- Joins two coils of one phase in a potted generator winding. Six per machine, 12,000 a year.
- Nine coils stand in a ring, 40° apart. Each link runs from one coil to the third one on, 120° away, past the two between.
- Each coil's outer end is flat, 90 from the axis; its rounded corners reach a radius of 90.3.
- The tray's wall is at radius 93.5.
- A link starts about 4 mm above the ring's middle plane and ends about 4 mm below it. The six start at successive coils and must not touch.
- Soldered at both ends to the flat of the coil.
- Current: 12 A in short spells, 70 A for under a second.
- Afterwards cast in resin.

There are 3.2 mm between coil corners and wall, so the wire has to be thin and follow a true circle. I take 1.6 mm copper: 12 A over 2.0 mm² is 6 A/mm², which it bears for short spells. On a radius of 92.2 mm it clears the corners by 1.1 mm and the wall by 0.5.

At each end the wire lies straight along the coil for 7 mm, and then eases onto the circle with 2.5 mm bends. Lying level it would stand 0.14 mm off the coil; the tilt it is laid in with draws each end in by 0.09, which leaves 0.05 mm for solder. Both ends are alike, so it can't be fitted the wrong way round.

The wire is bent flat. Laid in with a 3° tilt, it falls by itself from 4 mm above the middle to 4 mm below. Links that start 40° apart then pass at least 2.5 mm from each other, centre to centre. That keeps the bending to one plane. It is tinned for soldering.

The part in OpenSCAD (millimetres):

```openscad
// Coil link.

$fn = 96;

COILS = 9;
COIL_LEG = 15;
EYE_OUT = 75;
PHASE_STEP = 3;  // every third coil belongs to the same phase
LINK_D = 1.6;
LINK_R = 92.2;
LINK_BEND = 2.5;
// a link lies along its coil, and reaches its circle so many degrees on
LINK_LAP = 7;
LINK_RISE = 9;
SOLDER_GAP = 0.14;

BEND_STEPS = 6;
RIM_STEPS = 120;

function polar(radius, angle) = radius * [cos(angle), sin(angle)];

// The path is a list of [point, heading]; the wire's round section stands square to each heading.
module copper_wire(path) {
    n = $fn;
    last = len(path) - 1;
    points = [
        for (station = path, j = [0 : n - 1])
            let (a = 360 * j / n,
                 p = station[0] + polar(LINK_D / 2 * cos(a), station[1] - 90))
            [p.x, p.y, LINK_D / 2 * sin(a)]
    ];
    sides = [
        for (i = [0 : last - 1], j = [0 : n - 1])
            let (k = (j + 1) % n)
            [i * n + j, i * n + k, (i + 1) * n + k, (i + 1) * n + j]
    ];
    start_cap = [for (j = [n - 1 : -1 : 0]) j];
    end_cap = [for (j = [0 : n - 1]) last * n + j];
    polyhedron(points, concat([start_cap], sides, [end_cap]), convexity = 6);
}

// A wire round the stator's rim, from the coil toward +x to the one so many further on.
function link_path(coils_on) =
    let (
        turn = 360 * coils_on / COILS,
        lap_x = EYE_OUT + COIL_LEG + SOLDER_GAP + LINK_D / 2,
        lap_end = [lap_x, 1 + LINK_LAP],
        rim_start = polar(LINK_R, LINK_RISE),
        rise = rim_start - lap_end,
        heading = atan2(rise.y, rise.x),

        // bend from the coil's leg, to the right
        leg_bend = lap_end + [LINK_BEND, -LINK_BEND * tan((90 - heading) / 2)],

        // bend onto the rim's circle, to the left
        across = polar(1, heading + 90),
        offset_in = across * rim_start + LINK_BEND,
        along = sqrt(pow(LINK_R - LINK_BEND, 2) - pow(offset_in, 2)),
        rim_bend = across * offset_in + polar(along, heading),
        rim_angle = atan2(rim_bend.y, rim_bend.x),

        first = concat(
            [[[lap_x, 1], 90]],
            [for (i = [0 : BEND_STEPS])
                let (h = 90 + (heading - 90) * i / BEND_STEPS)
                [leg_bend + polar(LINK_BEND, h + 90), h]],
            [for (i = [0 : BEND_STEPS])
                let (h = heading + (rim_angle + 90 - heading) * i / BEND_STEPS)
                [rim_bend + polar(LINK_BEND, h - 90), h]]
        ),
        rim = [for (i = [1 : RIM_STEPS - 1])
            let (a = rim_angle + (turn - 2 * rim_angle) * i / RIM_STEPS)
            [polar(LINK_R, a), a + 90]],
        last = [for (i = [len(first) - 1 : -1 : 0])
            let (p = first[i][0])
            [polar(norm(p), turn - atan2(p.y, p.x)), turn + 180 - first[i][1]]]
    )
    concat(first, rim, last);

module coil_link() {
    copper_wire(link_path(PHASE_STEP));  // joins two coils of one phase
}

coil_link();
```
